This part carries the glass cylinder and valve block of a titrator's burette. Heights are from its foot.

- The foot enters a 42.1 mm bore and rests on its rim at 3 mm. An M52 x 2 ring with a 42.6 mm opening holds it down.
- A 2 mm pin, 23.1 mm from the axis toward the valve, stands 2.5 mm above that rim and aims the part.
- Inside: 20 mm glass, flush with the top at 93 mm; a 36 mm red tube from 11 to 82 mm; an M38 x 1 screw, 11 mm long, under both.
- Four M3 screws from the block, on a 31 mm circle at 45° to the valve, reach 7 mm in.
- The piston's seal, between 17 and 71 mm, must show front and back.
- Loads: 100 N upward, 0.9 N m about the axis.
- Acids, alkalis and silver nitrate drip on it.
- 1,500 a year.

The part is round, threaded and sits in drips, so I turn it from heavy 304 stainless tube and mill the rest.

The 42 mm outside slides into its bore with 0.05 mm all round. A 36.5 mm bore clears the red tube by 0.25 mm and leaves a 2.75 mm wall. The flange, 48 mm across and 3 mm thick, gives the ring a face to press on and still passes through its thread.

A 2.05 mm notch in the flange takes the pin. The valve's torque puts 0.9 / 0.0231 = 39 N on it.

The top is 10 mm thick, because the block's screws reach 7 mm in. Its 20.5 mm hole lets the glass through to the block.

Two windows, 32 x 65 mm, run from 12 to 77 mm, so the seal is in view over its whole travel. Each post left between them has about 66 mm² of steel, and 100 N on the pair is under 1 MPa. The corners have 5 mm radii for the cutter, and tumbling breaks the edges.

The model, in build123d:

```python
"""Guard."""

from math import cos, radians, sin
from build123d import *

SPAN = 58
GUARD_PCR = 15.5
SLEEVE_PCR = 13.5
WINDOW_W, WINDOW_H, WINDOW_Z, WINDOW_R = 32, 65, 44.5, 5
GUARD_OUT = [(20.2, 0), (21, 0.8), (21, 3), (24, 3), (24, 6), (21, 6), (21, 93)]
GUARD_IN = [(19, 0), (19, 11), (18.46, 11), (18.46, 12.6), (18.25, 12.6), (18.25, 83), (10.25, 83), (10.25, 93)]
KEY_NOTCH = (2.05, 21.8)
SUB = Mode.SUBTRACT


def polar(r, angle, x=0, y=0):
    return x + r * cos(radians(angle)), y + r * sin(radians(angle))


BLOCK_SCREWS = [polar(r, a, 0, y) for r, y in ((GUARD_PCR, 0), (SLEEVE_PCR, SPAN)) for a in (45, 135, 225, 315)]


def turned(profile):
    """A body of revolution from (r, z) points; a third number rounds that corner."""
    with BuildPart() as body:
        with BuildSketch(Plane.XZ) as section:
            Polygon(*[p[:2] for p in profile], align=None)
            for r, z, radius in [p for p in profile if len(p) == 3]:
                fillet(section.vertices().sort_by_distance((r, z))[0], radius)
        revolve(axis=Axis.Z)
    return body.part


def solid(profile):
    return turned([(0, profile[0][1]), *profile, (0, profile[-1][1])])


def slab(x0, x1, y0, y1, z0, z1, draft=0.0, r=0):
    """A block with these sides at z0, narrowing toward z1 by the draft."""
    with BuildPart() as body:
        with BuildSketch(Plane.XY.offset(z0)), Locations(((x0 + x1) / 2, (y0 + y1) / 2)):
            RectangleRounded(x1 - x0, y1 - y0, r) if r else Rectangle(x1 - x0, y1 - y0)
        extrude(amount=z1 - z0, taper=draft)
    return body.part


def tapped(d, core, z0, z1, z2):
    """A hole from z0, threaded to z1 and drilled to z2."""
    return solid([(d / 2, z0), (d / 2, z1), (core / 2, z1), (core / 2, z2)])


with BuildPart() as guard:
    add(turned(GUARD_OUT + GUARD_IN[::-1]))
    with BuildSketch(Plane.XZ), Locations((0, WINDOW_Z)):
        RectangleRounded(WINDOW_W, WINDOW_H, WINDOW_R)
    extrude(amount=30, both=True, mode=SUB)
    with Locations(BLOCK_SCREWS[:4]):
        add(tapped(3, 2.5, 93, 84.5, 83), mode=SUB)
    add(slab(-KEY_NOTCH[0] / 2, KEY_NOTCH[0] / 2, KEY_NOTCH[1], 25, 0, 10), mode=SUB)

result = guard.part
```
